This part joins a robot's turret to the reducer that turns it, and lets reducer, motor and belt be built as one unit on the bench.

Datum: underside of the turret's flange, on the turning axis, z up, x forward.
- Turret: bore Ø122; M5 threads on Ø135 every 40° from 20° to 340°, none at 180°.
- Reducer, hanging below: flange Ø110, its face at z -8, eight M4 clearance holes on Ø100 from 0°, screwed from below. Its Ø38 fast shaft rises through the middle.
- Spacers with 6 mm long M4 studs stand at z +3: motor at x -45.5, y ±27; cable stay at x 38, y ±18.

Below the flange it turns in a cast well; stay within Ø148.

Loads: 76 N m of torque, 123 N m of tilt from the shoulder drive at its peak, 250 N of weight. Dry, some oil mist. 400 a year.

Everything here is round about one axis, so I turn it from C45 and then drill and tap it. Steel suits it because the reducer hangs on M4 threads in a fairly thin plate.

The disc is Ø146 and 10 mm thick, 1 mm inside the room on each side. A 3 mm spigot centres it in the turret's Ø122 bore and brings the spacers' seat to +3. Underneath, a recess Ø110 and 2 mm deep centres the reducer and puts its face at -8. That leaves 11 mm of metal for the M4 threads. The Ø44 bore clears the fast shaft by 3 mm all round.

Eight M5 hold it to the turret. At 6 kN each they carry 8 x 6 kN x 0.15 x 67.5 mm = 486 N m by friction, against 76. The spacers' threads are blind, so they don't open into the reducer's seat.

The model, in CadQuery:

```python
"""Drive plate. Here z = 0 is its underside; the brief's datum, the turret's flange, lies at z = 10."""

import math
import cadquery as cq

LEAD_IN = 0.5
PILOT_PLAY = 0.03
PITCH = {3: 0.5, 4: 0.7, 5: 0.8, 6: 1, 12: 1}
CLEAR = {3: 3.4, 4: 4.5, 5: 5.5, 6: 6.6}


def ring_of(count, across, first=0):
    """Evenly spaced points on a bolt circle."""
    turns = [math.radians(first + 360 * k / count) for k in range(count)]
    return [(across / 2 * math.cos(a), across / 2 * math.sin(a)) for a in turns]


J1_FLANGE, J1_SIZE, J1_SCREWS, J1_CIRCLE = 110, 4, 8, 100
RECESS = 2
PLATE_SPAN = 54
BELT_PITCH = 3
MOTOR_TEETH = 20
BELT = {"J1": (60, 219, 9)}


def belt_centres(joint):
    """The centre distance that the joint's stock belt gives."""
    teeth, length, _ = BELT[joint]
    straight = length - (teeth + MOTOR_TEETH) * BELT_PITCH / 2
    return (straight + math.sqrt(straight**2 - 2 * ((teeth - MOTOR_TEETH) * BELT_PITCH / math.pi) ** 2)) / 4


DRIVE_PLATE_D, DRIVE_PLATE_THICK, DRIVE_SPIGOT_D, DRIVE_SPIGOT, DRIVE_BORE, DRIVE_SCREWS = 146, 10, 122, 3, 44, ring_of(9, 135, 220)[:-1]
J1_MOTOR_X = -belt_centres("J1")
TURRET_STAY_POSTS = [(38, 18), (38, -18)]
J1_FLANGE_SCREWS = ring_of(J1_SCREWS, J1_CIRCLE)
SPACERS = [(J1_MOTOR_X, PLATE_SPAN / 2), (J1_MOTOR_X, -PLATE_SPAN / 2)]

# plate and spigot
plate = (
    cq.Workplane("XY")
    .circle(DRIVE_PLATE_D / 2)
    .extrude(DRIVE_PLATE_THICK)
    .edges("%CIRCLE")
    .chamfer(LEAD_IN)
    .faces(">Z")
    .workplane()
    .circle((DRIVE_SPIGOT_D - PILOT_PLAY) / 2)
    .extrude(DRIVE_SPIGOT)
    .faces(">Z")
    .edges()
    .chamfer(LEAD_IN)
)

# recess for the reducer's flange, and the bore
plate = (
    plate.faces("<Z")
    .workplane()
    .hole(J1_FLANGE, RECESS)
    .faces("<Z")
    .edges(cq.selectors.RadiusNthSelector(0))
    .chamfer(LEAD_IN)
    .faces(">Z")
    .workplane()
    .hole(DRIVE_BORE)
    .edges(cq.selectors.RadiusNthSelector(0))
    .chamfer(LEAD_IN)
)

# turret screws, reducer screws, then the blind taps for spacers and stay posts
result = (
    plate.faces(">Z")
    .workplane()
    .pushPoints(DRIVE_SCREWS)
    .hole(CLEAR[5])
    .faces(">Z")
    .workplane()
    .pushPoints(J1_FLANGE_SCREWS)
    .hole(J1_SIZE)
    .faces(">Z")
    .workplane()
    .pushPoints(SPACERS + TURRET_STAY_POSTS)
    .hole(4, 7.2)
    .faces(">Z")
    .workplane()
    .pushPoints(SPACERS + TURRET_STAY_POSTS)
    .hole(4 - PITCH[4], 7.2 + 2 * PITCH[4])
)
```
